The front left leg of a toy spider swings to and fro but carries no weight. It turns on an upright 1.5 mm pin between two lugs, whose faces are 20.4 and 24.5 mm above the floor; the upper lug is 4.2 mm wide, with a rib 2.2 mm wide running inward. At mid swing the limb points 47° forward of straight out. It is driven by a cone peg 7.8 mm inward of the pin, 3 mm wide at 22 mm above the floor, 40° to its axis and 1.4 mm higher at its tip, which moves 1.6 mm each way along the body. The next leg's pin is 12 mm behind; that leg points 26° forward and swings 8.4° a quarter turn out of step. The claw must clear the floor and bear 3.7 N when a child presses it, and the leg must survive falls. Yearly need: 200,000.

Falls and rough hands call for a leg that bends and comes back, so it is polypropylene, injection moulded and cored from below, with walls of about 0.75 mm.

The root is a 2.3 mm plate with a 1.7 mm bore. A hub below it brings the bearing to 3.7 mm in length and leaves 0.2 mm to each lug. A flat tail, square to the body at mid swing, has a vee underneath that fits the peg with 0.1 mm of play. The vee is open at its end, so the peg can slide along it as the leg swings atan(1.6/7.8) = 11.6° each way.

At the claw, 3.7 N acts about 66 mm from the pin: 240 N mm at the root. So a keel 3.6 mm wide runs from the hub into the limb, and the hollow stays narrow as far as the thigh. The claw ends 5.3 mm above the floor with the leg level, because the bore's 0.2 mm of play over 3.7 mm lets it sag 66 x 0.2/3.7 = 3.6 mm: an end at 2.8 mm would miss by 0.8 mm and drag. Its underside 2.3 mm nearer the pin lies at 6 mm; at 4 mm it would hang lower than the end. That leaves 1.7 mm, of which the play at the lugs can take 0.2 mm.

The part in FreeCAD (millimetres):

```python
"""Left leg 1, about its pin, with the floor at z = 0. The limb is drawn along x; at mid swing it stands turned 47 degrees forward."""

import math
import FreeCAD as App
import Part
from FreeCAD import Vector

DRAFT = 1.0
PIN_X = 33
PIN_BORE = 1.7
ROOT_Z, ROOT_T, ROOT_R = 22, 2.3, 3.2
HUB_R, HUB_Z = 2.4, 20.6  # under the root
KEEL_W, KEEL_KNEE, KEEL_END = 3.6, 4, (8, 23.2)  # runs from the hub into the limb: its width, where it starts to rise, where it ends
TAIL_W, TAIL_END, LEG_WALL = 5.4, 1.4, 0.75
LUG_R = 2.1
LEG_ANGLES = (-47, -26, 1.5, 28)  # at mid swing, from straight out, + toward the tail
LEG_SHIFTS = ((1, -0.8), (-0.6, 1.5), (0, -0.8), (1.2, -1.2))  # of the limb on its root: along, across
COXA = [(0.6, 22, 0, 1.8, 1.5), (4.2, 22, 6, 3.35, 3.3), (8.5, 23.3, 24, 3.6, 4.3), (13, 25.3, 32, 3.7, 5), (15, 26.9, 38, 4.1, 5.8)]
STEP = [COXA[-1], (15.6, 27.4, 38, 3.6, 5), (16.3, 28, 38, 3, 4.1)]
THIGH = [STEP[-1], (22.7, 33, 35, 3.5, 4.9), (28, 35.8, 29, 4.2, 5.2), (32.6, 37.7, 25, 4.9, 5.4)]
CUFF = [THIGH[-1], (33.3, 38, 20, 5.6, 6.4), (34, 38.25, 13, 5.4, 6.2)]
LIP = [CUFF[-1], (34.5, 38.35, 8, 6.3, 7.4), (35, 38.4, 1, 6.2, 7.4)]
KNEE = [LIP[-1], (36, 38.4, -11, 7.1, 8.7), (37.9, 37.3, -36, 7.5, 9.3), (39.6, 34.7, -57, 7, 8.8)]
SHIN = [KNEE[-1], (40.7, 33.3, -59, 8, 10.4), (44, 29.3, -60, 7.5, 9.4), (46.8, 25.8, -60, 6.9, 8.3)]
ANKLE = [SHIN[-1], (48.1, 24, -60, 7.6, 9.4), (52.3, 18, -59, 6.1, 6.9), (55.8, 12, -58, 4.2, 4.2)]
CLAW = [ANKLE[-1], (59, 7, -50, 3.1, 3.1), (62, 6, -36, 2.5, 2.3), (64.3, 5.3, -24, 1.3, 1.2)]  # so high that it clears the floor when the leg sags on its pin
LIMB = [(COXA, 0), (STEP, 0), (THIGH, 0), (CUFF, 0), (LIP, 0), (KNEE, 0.3), (SHIN, 0.45), (ANKLE, 0.45), (CLAW, 0)]  # with the depth of the hide on each
LIMB_ROOM = [(8, 20.5, 20, 2, 2.2), (11, 24, 29, 2.6, 3.3), (16.3, 28, 38, 2.1, 2.7), (22.7, 33, 35, 3.1, 4.3), *THIGH[2:], (34.2, 38.25, 10, 5.3, 6.3), *KNEE[1:], *SHIN[2:], (52.3, 18, -59, 5.7, 6.8), (55.8, 12, -58, 4.1, 4), (57.2, 5.2, -54, 2.9, 2.8)]
LIMB_RIM = [(-30, ROOT_Z), *(row[:2] for rows, _ in LIMB for row in rows[1:]), (90, CLAW[-1][1])]
BAR_XS = (25.2, 22.2)  # the outer bar swings legs 1 and 3, the inner one legs 2 and 4
BAR_TOP = 21.55
PEG_R, PEG_H, PEG_ANGLE, PEG_PLAY = 1.5, 1.4, 40, 0.1  # at the tail's underside


def both(half):
    """The whole outline of which half is the side with positive x."""
    return [*half, *((-x, y) for x, y in reversed(half) if x)]


def outline(points):
    """A flat face with these corners."""
    return Part.Face(Part.makePolygon([Vector(*p) for p in [*points, points[0]]]))


def inset(points, by):
    """The polygon with every side moved in by that much."""
    way = 1 if sum(a[0] * b[1] - a[1] * b[0] for a, b in zip(points, [*points[1:], points[0]])) > 0 else -1
    corners = []
    for a, b, c in zip([points[-1], *points], points, [*points[1:], points[0]]):
        m, n = (Vector(p[1] - q[1], q[0] - p[0], 0).normalize() * way for p, q in ((a, b), (b, c)))
        step = (m + n) * (by / (1 + m.dot(n)))
        corners.append((b[0] + step.x, b[1] + step.y))
    return corners


def prism(points, z0, z1, draft):
    """An upright prism from z0 to z1, which narrows toward z1 by the draft."""
    far = inset(points, abs(z1 - z0) * math.tan(math.radians(draft)))
    ring = [[(*p, z0) for p in points], [(*p, z1) for p in far]]
    walls = [outline([ring[0][k - 1], ring[0][k], ring[1][k], ring[1][k - 1]]) for k in range(len(points))]
    return Part.Solid(Part.Shell([*walls, *(outline(r) for r in ring)]))


def bore(r, z0, z1, lead=0.25):
    """A hole down along z whose mouth, at z0, has a lead-in."""
    mouth = Part.makeCone(r, r + lead, lead, Vector(0, 0, z0 - lead))
    return mouth.fuse(Part.makeCylinder(r, z0 - lead - z1, Vector(0, 0, z1)))


def below(rim):
    """All that lies under a line of (x, z) points."""
    side = outline([*((u, -70, z) for u, z in rim), (rim[-1][0], -70, -40), (rim[0][0], -70, -40)])
    return side.extrude(Vector(0, 140, 0))


def between(rows, knots, at):
    """The row at a place on smooth curves that pass through the rows at their knots and never overshoot them."""
    k = min(max(sum(knot <= at for knot in knots) - 1, 0), len(rows) - 2)
    rate = lambda i: [(b - a) / (knots[i + 1] - knots[i]) for a, b in zip(rows[i], rows[i + 1])]
    slope = lambda i: [2 * p * q / (p + q) if p * q > 0 else 0 for p, q in zip(rate(max(i - 1, 0)), rate(min(i, len(rows) - 2)))]
    h = knots[k + 1] - knots[k]
    t = (at - knots[k]) / h
    return [(1 + 2 * t) * (1 - t) ** 2 * a + t * (1 - t) ** 2 * h * p + t * t * (3 - 2 * t) * b + t * t * (t - 1) * h * q for a, b, p, q in zip(rows[k], rows[k + 1], slope(k), slope(k + 1))]


def evenly(rows, step, sizes=3):
    """Rows at even steps, measured by their first sizes."""
    knots = [0]
    for a, b in zip(rows, rows[1:]):
        knots.append(knots[-1] + math.dist(a[:sizes], b[:sizes]))
    count = max(round(knots[-1] / step), 4)
    return [between(rows, knots, knots[-1] * k / count) for k in range(count + 1)]


def arch(points):
    """A section: a spline through the points, closed by a line."""
    points = [Vector(*p) for p in points]
    curve = Part.BSplineCurve()
    curve.interpolate(Points=points, Parameters=[float(k) for k in range(len(points))])
    return Part.Wire([curve.toShape(), Part.makeLine(points[-1], points[0])])


def loft(sections):
    """A smooth solid through the sections."""
    return Part.makeLoft(sections, True, False, False, 8)


def hide(a, b):
    """The wrinkles of a hide, between -1 and 1."""
    return math.sin(a + 1.2 * math.sin(0.6 * b + 0.4 * a)) * math.sin(b + 1.3 * math.sin(0.7 * a))


def fade(value, start, end):
    """Rises smoothly from 0 at start to 1 at end."""
    t = min(max((value - start) / (end - start), 0), 1)
    return t * t * (3 - 2 * t)


def limb_section(row, by=0, wrinkle=0, along=0, count=12):
    """An arch that stands on the rim and runs on a little below it."""
    u, z, tilt, half, crown = row
    sink = 0.9 * crown
    high, wide = crown + sink, half / math.sqrt(1 - (sink / (crown + sink)) ** 2)
    high, wide = high + by, wide + 1.1 * by
    start, tilt = math.asin(max(sink - 0.7, 0.1) / high), math.radians(tilt)
    points = []
    for k in range(count + 1):
        t = start + (math.pi - 2 * start) * k / count
        y, h = wide * math.cos(t), high * math.sin(t) - sink
        lift = wrinkle * fade(h, 0, 3) * (0.8 + hide(22 * t, 1.05 * along))
        points.append((u - h * math.sin(tilt), y, z + h * math.cos(tilt) + lift))
    return arch(points)


def limb_rows(rows, step):
    """Rows at even steps along the crown."""
    crowned = [(u - h * math.sin(math.radians(t)) / 2, z + h * math.cos(math.radians(t)) / 2, u, z, t, w, h) for u, z, t, w, h in rows]
    return [row[2:] for row in evenly(crowned, step, 2)]


def limb_room(wall):
    """The hollow in the underside of the limb."""
    return loft([limb_section(row, -wall) for row in limb_rows(LIMB_ROOM, 2.5)])


def limb():
    """What all eight legs share: a smooth thigh, a knee and two shin segments with a wrinkled hide, and a claw."""
    skin, caps = [], []
    for rows, wrinkle in LIMB:
        fine = limb_rows(rows, 0.7 if wrinkle else 2.5)
        last = len(fine) - 1
        part = loft([limb_section(row, 0, wrinkle * fade(min(k, last - k), 0, 2), 0.7 * k + rows[0][0], 40) for k, row in enumerate(fine)])
        for face in part.Faces:
            (caps if isinstance(face.Surface, Part.Plane) else skin).append(face)
    # the segments meet at equal sections, so only the two outermost caps stay
    caps.sort(key=lambda face: face.CenterOfMass.x)
    shell = Part.makeCompound([caps[0], *skin, caps[-1]])
    shell.sewShape()
    return Part.Solid(shell.Shells[0]).cut(below(LIMB_RIM)).cut(limb_room(LEG_WALL))


def vee(by=0):
    """Half the section of a peg, or of its groove: distance from the middle, height."""
    slope = math.tan(math.radians(PEG_ANGLE))
    return [(PEG_R + by + (ROOT_Z - z) * slope, z) for z in (BAR_TOP, ROOT_Z + PEG_H + by)]


def tail_of(number, side):
    """How far a leg's peg lies from its pin, and the turn of its tail from the limb."""
    return PIN_X - BAR_XS[number % 2], 180 - side * LEG_ANGLES[number]


def tail_groove(arm):
    """The vee under a leg's tail, open at its end."""
    face = outline([(arm - PEG_R, y, z) for y, z in both(vee(PEG_PLAY))])
    return face.extrude(Vector(TAIL_END + PEG_R, 0, 0))


number = 0
side = 1

(along, across), (arm, turn) = LEG_SHIFTS[number], tail_of(number, side)

# root and tail
leg = Part.makeCylinder(ROOT_R, ROOT_T, Vector(0, 0, ROOT_Z))
leg = leg.fuse(Part.makeBox(arm + TAIL_END, TAIL_W, ROOT_T, Vector(0, -TAIL_W / 2, ROOT_Z))).removeSplitter()
leg = leg.cut(tail_groove(arm))
leg = leg.rotated(Vector(0, 0, 0), Vector(0, 0, 1), turn)

leg = leg.fuse(limb().translated(Vector(along, side * across, 0))).removeSplitter()

# hub and keel
hub_wide = HUB_R + (ROOT_Z - HUB_Z) * math.tan(math.radians(3 * DRAFT))
leg = leg.fuse(Part.makeCone(HUB_R, hub_wide, ROOT_Z - HUB_Z, Vector(0, 0, HUB_Z))).removeSplitter()
end, top = along + KEEL_END[0], KEEL_END[1]
keel = prism([(0, -KEEL_W / 2), (end, side * across - KEEL_W / 2), (end, side * across + KEEL_W / 2), (0, KEEL_W / 2)], top, HUB_Z, 2 * DRAFT)
keel = keel.cut(below([(along + KEEL_KNEE, HUB_Z), (end, top)]))
leg = leg.fuse(keel).removeSplitter()

# room for the lug, and the pin's hole
leg = leg.cut(Part.makeCone(LUG_R + 0.3, LUG_R + 0.5, 5, Vector(0, 0, ROOT_Z + ROOT_T)))
leg = leg.cut(bore(PIN_BORE / 2, ROOT_Z + ROOT_T, HUB_Z))

result = leg.removeSplitter()
Part.show(result)
```
